Needed: 300,000 a year of the pawl that pushes a shifter's ratchet round when the thumb lever moves.

- Pivot: a 3.9 mm pin on the lever's carrier, 19.5 mm from the ratchet's axis.
- Ratchet: 1.5 mm thick, tooth tips at 11.7 mm radius, roots at 9.7 mm. The nose works 48 degrees clockwise of the pivot, seen from above, and pushes clockwise.
- Directly below the ratchet, with a 0.1 mm gap, lies a fixed cam plate 1 mm thick. At the lever's rest position its edge, at 12.2 mm radius, must hold the same nose clear of the teeth; this rocks the pawl out by 9.5 degrees.
- A spring of 0.5 mm wire presses the nose inward. It hooks in 4.7 mm from the pivot, 25 degrees off the line to the nose, on the side away from the ratchet.
- Push along the pawl: 150 N at full cable tension, 480 N if the rider pushes on while the ratchet stands at its end stop.
- Greased, 50,000 shifts.

The same nose has to ride on the cam and push the tooth. The pawl is therefore 2.6 mm thick: 1 mm of cam, 0.1 mm of gap and 1.5 mm of ratchet. That makes it a plain prism without steps, which suits pressing and sintering in steel; hardening gives the nose its wear resistance.

The nose has a 0.3 mm radius and reaches in to 9.85 mm, so it sits deep behind the tooth. That is drawn 0.15 mm off the root, but nothing stops it there: the spring can press the nose on to the root, which does no harm. On the cam it stands 0.5 mm outside the tips and can't touch a ratchet running back.

Force runs from nose to pivot, but the hollow behind the nose cuts 1.4 mm past that line, so the body is a bent strut. At its neck, 3.6 mm wide and 2.6 mm thick, 480 N acts 3.2 mm off the middle: 480 x 3.2 / 5.6 = 274 MPa of bending and 480 / 9.4 = 51 MPa of compression, together about 325 MPa. Hardened sintered steel, at 600 MPa and more, bears that. The eye is 7.2 mm across round a 4 mm bore and leaves 1.6 mm of wall, enough to fill when pressed. A 1.5 mm hole takes the spring's hook. A straight outer edge from eye to nose would leave only 0.9 mm beside it, less than the 1.5 mm usual for pressing. The edge therefore swells out by 0.6 mm round the hole and leaves 1.5 mm; there is room for it.

CAD program (CadQuery, mm):

```python
"""Winding pawl. It is laid out about the ratchet's axis, then moved: the origin ends on the pivot's axis,
at the pawl's underside, with z up and the pawl rocked out as on the cam."""

import math
import cadquery as cq

ARBOR_D = 4
SPRING_HOLE = 1.5
SPRING_WALL = 1.5  # between the spring's hole and the outer edge, for pressing
LOST_MOTION = 13
ROOT_R = 9.7
NOSE_R = 0.3
FIRST_TOOTH = 48
FEED_R = 19.5
FEED_REACH = 48
FEED_LIFT = 9.5
FEED_EYE = 3.6
FEED_T = 2.6
NOSE_AT, NOSE_ANGLE = ROOT_R + 0.15 + NOSE_R, FIRST_TOOTH + LOST_MOTION
FEED_ANGLE = NOSE_ANGLE + FEED_REACH


def polar(radius, angle, aside=0):
    c, s = math.cos(math.radians(angle)), math.sin(math.radians(angle))
    return cq.Vector(radius * c - aside * s, radius * s + aside * c)


FEED_AT = polar(FEED_R, FEED_ANGLE)
FEED_COIL = dict(at=FEED_AT, wire=0.5, radius=2.4, start=175, wrap=840, legs=(3.6, 4))


def hook(coil, upper):
    angle = coil["start"] + upper * coil["wrap"]
    aside = math.copysign(coil["legs"][upper], coil["wrap"] if upper else -coil["wrap"])
    return coil["at"] + polar(coil["radius"], angle, aside)


def hook_hole(coil, upper, d=SPRING_HOLE):
    """The middle of the hole on whose wall that hook presses."""
    out = (hook(coil, upper) - coil["at"]).normalized()
    way = cq.Vector(-out.y, out.x) * math.copysign(1, coil["wrap"] if upper else -coil["wrap"])
    return hook(coil, upper) + way * ((d - coil["wire"]) / 2)


def belt(*wheels):
    """The outline of a belt that runs anticlockwise round wheels (centre, radius); a negative radius makes a hollow."""
    pairs = list(zip(wheels, wheels[1:] + wheels[:1]))
    normals = [
        math.degrees(math.atan2((b - a).y, (b - a).x) - math.acos((ra - rb) / (b - a).Length))
        for (a, ra), (b, rb) in pairs
    ]
    centre, radius = wheels[0]
    start = centre + polar(radius, normals[-1])
    outline = cq.Workplane("XY").moveTo(start.x, start.y)
    for k, ((a, ra), (b, rb)) in enumerate(pairs):
        turn = (normals[k] - normals[k - 1]) % 360 - 360 * (ra < 0)
        middle, leaves = a + polar(ra, normals[k] - turn / 2), a + polar(ra, normals[k])
        lands = b + polar(rb, normals[k])
        outline = outline.threePointArc(middle.toTuple()[:2], leaves.toTuple()[:2]).lineTo(lands.x, lands.y)
    return outline.close()


FEED_NOSE = polar(NOSE_AT, NOSE_ANGLE, NOSE_R)

spring_hole = hook_hole(FEED_COIL, 1) - FEED_AT
hole_at = FEED_AT + polar(spring_hole.x, -FEED_LIFT, spring_hole.y)  # the same hole before the pawl is rocked out

wheels = [
    (FEED_NOSE, NOSE_R),
    (polar(14, NOSE_ANGLE, 1.5), 1.5),
    (hole_at, SPRING_HOLE / 2 + SPRING_WALL),
    (FEED_AT, FEED_EYE),
    (polar(11.5, NOSE_ANGLE + 15), -1),
]

pawl = (
    belt(*wheels)
    .extrude(FEED_T)
    .translate(FEED_AT * -1)
    .rotate((0, 0, 0), (0, 0, 1), FEED_LIFT)
    .cut(cq.Workplane("XY").circle(ARBOR_D / 2).extrude(FEED_T))
    .cut(cq.Workplane("XY").moveTo(spring_hole.x, spring_hole.y).circle(SPRING_HOLE / 2).extrude(FEED_T))
)

result = pawl
```
